- One layer of a servo motor's stator, which carries the flux and holds the winding. The layers together make 180 mm.
- Datum: the shaft axis.
- Housing: aluminium, bore 170 mm, with a keyway 6 wide whose floor is at radius 86.5. The stack must hold 160 N m even when the housing is hot enough to lose its grip.
- Rotor: eight poles, 94.5 across, with about 0.9 T in the gap; 0.75 radial clearance.
- Winding: twelve coils, two sides each, 45° apart, one side to a slot. A side has 108 wires of 1 mm, drawn in from the bore, plus 0.25 insulation.
- Field frequency up to 307 Hz.
- The stack is clocked in a jig while its layers are joined.
- 1,440,000 a year.

At over a million a year only a progressive die makes sense. M400-50A at 0.5 mm gives 360 sheets, joined by bonding varnish.

- Twelve coils with two sides each need 24 slots. The bore is 96.
- The teeth have parallel sides, about 6.3 wide, so their flux density is even: 0.9 × 12.6 / 6.3 = 1.8 T, near saturation. The slots widen outward to a round bottom. Their 230 mm² holds 85 mm² of copper.
- The 2.6 mouth lets the 1 mm wires in.
- Some 10.5 of ring remains behind the slots for the return flux.
- The outside is 170.3, a 0.3 shrink fit. A lug 5.5 wide, reaching radius 86.25, lies in the keyway with 0.25 of play and takes over when the fit lets go. Peak torque puts 1,870 N on 360 lugs, about 5 N each.
- A 3 mm notch clocks the sheets in the jig. It lies behind a tooth, where it narrows the flux path least.

CAD program (CadQuery, mm):

```python
"""Stator sheet, about the shaft axis. A slot lies along x; in the housing the sheet sits turned on by half a slot pitch, 7.5 degrees."""

import math
import cadquery as cq

SHEET_T = 0.5
STATOR_SEAT = 170
STATOR_SHRINK = 0.3  # the housing goes on at 160 C; 0.2 at the least, which is still tight at 120 C
KEYWAY = (6, 86.5)  # along the housing's bore: width, radius of its floor
KEYWAY_ANGLE = 300  # in the housing, where its wall is thick; a tooth lies there once the sheet is turned
STACK_LUG_PLAY = 0.25  # each sheet's lug lies in the keyway, and holds the stack when a hot housing lets go
STACK_LUG_CORNER = 0.3
NOTCH = (3, 83)  # the joining jig clocks the stack by it: width, radius of its floor
STATOR_BORE = 96
SLOTS = 24
TOOTH_W = 6.5
SLOT_MOUTH = 2.6
SLOT_TOP = 49.6
SLOT_BOTTOM = 74.5
SLOT_PLAY = 0.08  # round liner and wedge; the resin fills it


def tan(degrees):
    return math.tan(math.radians(degrees))


def polar(radius, degrees):
    return radius * math.cos(math.radians(degrees)), radius * math.sin(math.radians(degrees))


SLOT_LEAN = 180 / SLOTS
SLOT_CENTRE = (SLOT_BOTTOM + TOOTH_W / 2) / (1 + math.sin(math.radians(SLOT_LEAN)))
SLOT_R = SLOT_BOTTOM - SLOT_CENTRE
NOTCH_ANGLE = 270 - SLOT_LEAN  # behind a tooth
STACK_LUG_W, STACK_LUG_TIP, STACK_LUG_ANGLE = KEYWAY[0] - 2 * STACK_LUG_PLAY, KEYWAY[1] - STACK_LUG_PLAY, KEYWAY_ANGLE - SLOT_LEAN


def slot_half_width(radius, inset=0):
    return radius * tan(SLOT_LEAN) - (TOOTH_W / 2 + inset) / math.cos(math.radians(SLOT_LEAN))


def slot_body(top, inset=0):
    """The slot along x from the radius top outward, drawn in by inset."""
    back, side = polar(SLOT_R - inset, 90 + SLOT_LEAN)
    ends = [(SLOT_CENTRE + back, side), (SLOT_CENTRE + back, -side)]
    return (
        cq.Workplane("XY")
        .moveTo(*ends[0])
        .lineTo(top, slot_half_width(top, inset))
        .lineTo(top, -slot_half_width(top, inset))
        .lineTo(*ends[1])
        .threePointArc((SLOT_BOTTOM - inset, 0), ends[0])
        .close()
        .extrude(SHEET_T)
    )


slot = slot_body(SLOT_TOP - SLOT_PLAY, -SLOT_PLAY).union(
    cq.Workplane("XY")
    .center(STATOR_BORE / 2, 0)
    .rect(2 * (SLOT_TOP - STATOR_BORE / 2), SLOT_MOUTH)
    .extrude(SHEET_T)
)
slots = cq.Workplane("XY").polarArray(0, 0, 360, SLOTS).eachpoint(lambda loc: slot.val().moved(loc))

lug = (
    cq.Workplane("XY")
    .box(STACK_LUG_W, STACK_LUG_W, SHEET_T, centered=(True, True, False))
    .edges("|Z")
    .fillet(STACK_LUG_CORNER)
    .translate((STACK_LUG_TIP - STACK_LUG_W / 2, 0, 0))
    .rotate((0, 0, 0), (0, 0, 1), STACK_LUG_ANGLE)
)

notch = (
    cq.Workplane("XY")
    .box(NOTCH[0], NOTCH[0], SHEET_T, centered=(False, True, False))
    .translate((NOTCH[1], 0, 0))
    .rotate((0, 0, 0), (0, 0, 1), NOTCH_ANGLE)
)

sheet = (
    cq.Workplane("XY")
    .circle((STATOR_SEAT + STATOR_SHRINK) / 2)
    .circle(STATOR_BORE / 2)
    .extrude(SHEET_T)
    .union(lug)
    .cut(slots)
    .cut(notch)
)

result = sheet
```
